Hot flux spits at the optics of a laser soldering head. The nozzle carries a protective glass, blows gas toward the joint, and is exchanged together with its glass.

Heights are above the focus. The lens mount ends in a flat face at 46 mm with an internal M28 x 0.75 thread; a ring inside it begins at 51.5 mm. The mount is held by one set screw and can be turned about the beam. The glass is 24 mm in diameter and 2 mm thick. The laser is a cone 0.5 mm wide at the focus, widening by 0.38 mm for each mm of height.

Gas at up to 0.5 bar comes through a 2 mm passage in an M5 fitting with 4 mm of thread, from the rear at 41.5 mm. A 3 mm solder needle points at the focus from the left, 40 degrees from vertical. Parts on the board stand up to 15 mm high. Forty machines a year.

The tip ends 18 mm above the focus, so it passes over 15 mm parts with 3 mm to spare. From there the outside is a cone, 11.5 mm wide at the tip and 34 mm at 37 mm height, which leaves room for the slanting needle.

The bore must clear the light. At 20 mm the beam is 0.5 + 20 x 0.38 = 8.1 mm wide, and the throat is 9 mm. The outlet has twenty times the area of the 2 mm gas passage, so little pressure builds under the glass.

The glass is glued on a ledge at 49 mm, its top flush with the nozzle's at 51 mm, just short of the ring. Below it the bore is 22 mm. The 34 mm collar leaves a 6 mm wall, enough for the fitting's thread.

I turn it from 6061 and anodise it black. About four turns of thread make it quick to change. If the thread started anywhere, a tightened nozzle could have its fitting up to half a turn away from the rear. So the drawing fixes the angle between thread and gas port: I cut the thread first, screw every nozzle tight into the same gauge ring and drill the port at the ring's mark. Each machine's lens mount is turned once, to bring the port to the rear, and spare nozzles then stop there too.

The part in FreeCAD (millimetres):

```python
"""Nozzle."""

import FreeCAD as App
import Part
from FreeCAD import Vector

BACK = Vector(0, 1, 0)


def facing(point, way):
    """A place at the point whose z looks the given way."""
    return App.Placement(point, App.Rotation(Vector(0, 0, 1), way))


def rod(d, along, place):
    """A cylinder between two limits along the z of the place."""
    cylinder = Part.makeCylinder(d / 2, along[1] - along[0], Vector(0, 0, along[0]))
    return cylinder.transformed(place.toMatrix())


def turned(*corners):
    """Revolves a half section of (diameter, z) about the z axis."""
    points = [Vector(d / 2, 0, z) for d, z in corners]
    section = Part.Face(Part.makePolygon(points + points[:1]))
    return section.revolve(Vector(0, 0, 0), Vector(0, 0, 1), 360)


CASING_Z = (86, 138)
BARREL_Z = (46, CASING_Z[0])
BARREL_THREAD = (28, 0.75)
APERTURE = 22
GLASS = (24, 2)
NOZZLE_TIP, NOZZLE_COLLAR, NOZZLE_TOP, NOZZLE_THROAT = (11.5, 18), (34, 37), 51, (9, 20)
NOZZLE_RELIEF = (26.4, 1.5)
GAS_AT = facing(Vector(0, NOZZLE_COLLAR[0] / 2, 41.5), BACK)

(tip_d, tip), (collar_d, collar), (throat_d, throat), seat, d = NOZZLE_TIP, NOZZLE_COLLAR, NOZZLE_THROAT, BARREL_Z[0], BARREL_THREAD[0]
ledge, (neck, relief) = NOZZLE_TOP - GLASS[1], NOZZLE_RELIEF
nozzle = turned((throat_d, tip), (tip_d, tip), (collar_d, collar), (collar_d, seat), (neck, seat), (neck, seat + relief), (d, seat + relief),
                (d, NOZZLE_TOP - 0.6), (d - 1.2, NOZZLE_TOP), (GLASS[0] + 0.1, NOZZLE_TOP), (GLASS[0] + 0.1, ledge), (APERTURE, ledge), (APERTURE, collar),
                (throat_d, throat))
nozzle = nozzle.cut(rod(5, (-collar_d / 2, 1), GAS_AT))  # M5; drilled after the M28 thread is cut, at the mark of the gauge ring

result = nozzle
Part.show(result)
```
